A vacuum interrupter's moving stem is pushed shut through a spring, and this part joins the two; 4,500 are needed a year, for 10,000 operations each in dry SF6. Measured outward from the stem's end face, which is 17.5 mm across and tapped M10 with 18 mm of thread, a compression spring (32 mm outside, 20 inside) lies between 4 and 52 mm, and a sliding spool with a 12 mm bore between 52 and 80 mm; its 19 mm nose, bored alike, reaches 8 mm into the spring, to 44 mm. With the contacts open the part must hold the spring at 1,130 N by stopping the spool at 80 mm; once they touch, the spool slides 3 mm further towards the stem and the force rises to 1,690 N, and on opening the spool pulls the stem back. No current passes through it.

One turned piece of C45 does three jobs in line: it screws into the stem, seats the spring and guides the spool. As it carries no current, steel serves.

- **Flange:** 34 mm across and 4 mm thick, it seats the 32 mm spring and passes its thrust to the stem's end face, not through the thread. Two flats, 30 mm apart, take a spanner.
- **Spigot:** 19 mm across, it centres the spring's 20 mm bore.
- **Guide:** the spool slides on 11.95 mm, with 0.05 mm of play.
- **Outer end:** 15 mm of M10 thread takes a washer and lock nut, which stop the spool at 80 mm. The preload puts 1,130 N / 58 mm² = 19 MPa in this thread, which leaves a wide reserve for the jerk of opening.
- **Inner end:** the M10 thread starts after a 7.8 mm undercut, so that the flange closes fully on the stem.

The part in FreeCAD (millimetres):

```python
"""Spring stud. Drives the moving stem, and carries the contact spring and the spool; no current passes through it.

The stem's end face lies at z = -35, and outward is toward -z.
"""

import FreeCAD as App
import Part
from FreeCAD import Vector

RUN = 0.05
STEM_END = -35
SEAT_X, CONTACT_SPRING = STEM_END - 4, (32, 6, 48)  # outside, wire, fitted length
SPOOL_L = 28
SPOOL_X = SEAT_X - CONTACT_SPRING[2] - SPOOL_L / 2
PIVOT_D = 12


def turn(*points):
    """Revolves a profile of (radius, z)."""
    profile = [Vector(0, r, z) for r, z in points]
    face = Part.Face(Part.makePolygon(profile + profile[:1]))
    return face.revolve(Vector(0, 0, 0), Vector(0, 0, 1), 360)


def steps(z, *runs, edge=0.5):
    """Turns a stepped shaft from z through runs of (diameter, z at its end), with chamfered ends."""
    points = []
    for d, end in runs:
        points += [(d / 2, z), (d / 2, end)]
        z = end
    (r0, z0), (r1, z1) = points[0], points[-1]
    return turn((0, z0), (r0 - edge, z0), (r0, z0 + edge), *points[1:-1], (r1, z1 - edge), (r1 - edge, z1), (0, z1))


back = SPOOL_X - SPOOL_L / 2
stud = steps(back - 15, (10, back), (PIVOT_D - RUN, SEAT_X - 8), (19, SEAT_X), (34, STEM_END), (7.8, STEM_END + 3.2), (10, STEM_END + 16))

# Only the flange is wider than the flats
flats = 30
stud = stud.common(Part.makeBox(40, flats, 140, Vector(-20, -flats / 2, back - 20)))

result = stud
Part.show(result)
```
